This is the outer skin of a patrol robot's left side, as you see it when you face the robot's front (the robot's own right), from 132 mm above the floor up, and it closes against end frames 145 mm from the centreline. From the robot's middle on the floor, a metal lip that leans in 5°, its face 213.5 mm out at 240 mm up, has M4 threads 150 mm ahead and behind at that height and 120 mm ahead and behind at 291 mm; wheels 200 mm across turn 190 mm ahead and behind, 100 mm up; a battery 144 mm wide comes out sideways between them behind a door whose top is 181 mm up; a 14 mm antenna rod rises 188 mm out and 186 mm behind, and a lamp with an M10 stud looks forward and down, 184 mm out and 336 mm up. A dark panel lies on the skin under three of the four M4 screws, and its flap closes the side between the wheels, outside the battery door. The robot may be 550 mm wide, works indoors, and 100 are built a year.

A skin some 620 mm long and 80 mm deep, made 100 times a year, suits vacuum forming. I use 3 mm white ABS over a raised tool, with 3° of draft on the rim walls and 8 mm radii on the outer edges. The program draws 3 mm all over; the sheet keeps nearly that on the big face, but thins to about half on the rim walls, which carry only the lamp. The big face leans in 5° like the metal lip, so it lies flat on it under four M4 screws.

The wheel arches are routed to 224 mm, 12 mm clear of the tyres. Between them the skin is cut away up to 190 mm above the floor, so battery and door come out without taking the shell off. With the dark panel off, one screw still holds the shell, 120 mm ahead. The shell can swing on it by about 1°, until the antenna rod's hole, some 55 mm higher than the screw, has used up its 1 mm of play; the cut edge then sinks some 4 mm of the 9 mm that it has above the door.

At the front the wall steps back and comes forward again in a brow above the lamp, which shades it. The lamp gets a 10.3 mm hole. The antenna's hole is 16 mm, 1 mm clear of the rod all round.

CAD program (CadQuery, mm):

```python
"""Left shell, as seen when facing the robot: the robot drives toward -y, and the part lies at -x."""

import math
import cadquery as cq

BOTH = (1, -1)
CLEAR = {3: 3.4, 4: 4.5, 5: 5.5, 6: 6.6}  # ISO 273, medium
AXLE_Y, AXLE_Z = 190, 100
SKIRT = 132
WALL, SHELL_R, DRAFT, TUMBLEHOME = 3, 8, 3, 5
SIDE_X = 226
SIDE_RIM = 145.8
ARCH_R = 112
RECESS, BROW = (-200, 288), (-304, 376)
SIDE_OUTLINE = [(-305, 100, 15), (305, 100, 15), (305, 200, 200), (294, 292, 60), (248, 351, 22), (100, 338, 200), (-80, 326, 60), (-215, 402, 40), (-272, 402, 30), (*BROW, 22), (*RECESS, 45), (-305, 188, 70)]
FLAP_TOP = 190  # on the left, the shell between the arches comes off with the dark panel
SIDE_HOLES = [(s * y, z) for y, z in ((150, 241), (120, 292)) for s in BOTH]
LAMP_X = 184
LAMP_Z = 336
ANTENNA_X = 188
ANTENNA_Y = 186
ANTENNA_COLLAR = 350


def tan(degrees):
    return math.tan(math.radians(degrees))


AFT = (0, 1, 0)
SIDE = cq.Plane(origin=(SIDE_X + SKIRT * tan(TUMBLEHOME), 0, 0), xDir=AFT, normal=(1, 0, tan(TUMBLEHOME)))


def lamp_seat():
    """A place on the drafted wall between brow and recess, with z pointing out of it."""
    brow, recess = cq.Vector(0, *BROW), cq.Vector(0, *RECESS)
    way = (recess - brow).normalized()
    out = cq.Vector(0, way.z, -way.y)
    share = (BROW[1] - LAMP_Z) / (BROW[1] - RECESS[1])
    point = brow + (recess - brow) * share + out * ((SIDE_X - LAMP_X) * tan(DRAFT)) + cq.Vector(LAMP_X, 0, 0)
    return cq.Plane(origin=point, xDir=way, normal=out + cq.Vector(tan(DRAFT), 0, 0))


def outline(workplane, points, grow=0):
    """A closed wire through corners (x, y, radius) that run anticlockwise, grown all round."""
    flat = [cq.Vector(x, y) for x, y, _ in points]
    corners = []
    for k, p in enumerate(flat):
        a = (p - flat[k - 1]).normalized()
        b = (flat[(k + 1) % len(flat)] - p).normalized()
        radius = points[k][2] + math.copysign(1, a.cross(b).z) * grow
        q = p + cq.Vector(a.y + b.y, -a.x - b.x) * (grow / (1 + a.dot(b)))
        half = a.getAngle(b) / 2
        leg = radius * math.tan(half)
        middle = q + (b - a).normalized() * (radius / math.cos(half) - radius)
        corners.append((q - a * leg, middle, q + b * leg))
    last = corners[-1][2]
    wire = workplane.moveTo(last.x, last.y)
    for start, middle, end in corners:
        wire = wire.lineTo(start.x, start.y).threePointArc((middle.x, middle.y), (end.x, end.y))
    return wire.close()


def side_body(inset=0, base=SIDE_RIM):
    grow = (SIDE_X - base) * tan(DRAFT) - inset / math.cos(math.radians(DRAFT))
    beyond = cq.Workplane(SIDE).workplane(offset=-inset).rect(1000, 1000).extrude(100)
    return (
        outline(cq.Workplane("YZ", origin=(base, 0, 0)), SIDE_OUTLINE, grow)
        .extrude(SIDE_X + 6 - base, taper=DRAFT)
        .cut(beyond)
        .faces(">X")
        .edges()
        .fillet(SHELL_R - inset)
    )


below_skirt = cq.Workplane("XY").box(1000, 1000, SKIRT, centered=(True, True, False))
arches = (
    cq.Workplane("YZ", origin=(SIDE_X - 20, 0, 0))
    .pushPoints([(s * AXLE_Y, AXLE_Z) for s in BOTH])
    .circle(ARCH_R)
    .extrude(20)
)
side_holes = (
    cq.Workplane(SIDE)
    .workplane(offset=1)
    .pushPoints(SIDE_HOLES)
    .circle(CLEAR[4] / 2)
    .extrude(-(WALL + 2))
)
lamp_hole = cq.Workplane(lamp_seat()).workplane(offset=1).circle(10.3 / 2).extrude(-(WALL + 2))
antenna_hole = (
    cq.Workplane("XY", origin=(ANTENNA_X, ANTENNA_Y, ANTENNA_COLLAR + 5))
    .circle(16 / 2)
    .extrude(-20)
)
flap = (
    cq.Workplane("XY", origin=(SIDE_X - 5, 0, AXLE_Z))
    .box(30, 2 * AXLE_Y, FLAP_TOP - AXLE_Z, centered=(True, True, False))
)

shell = (
    side_body()
    .cut(side_body(WALL, SIDE_RIM - 1))
    .cut(below_skirt)
    .cut(arches)
    .cut(side_holes)
    .cut(lamp_hole)
    .cut(antenna_hole)
    .cut(flap)
)

result = shell.mirror("YZ")
```
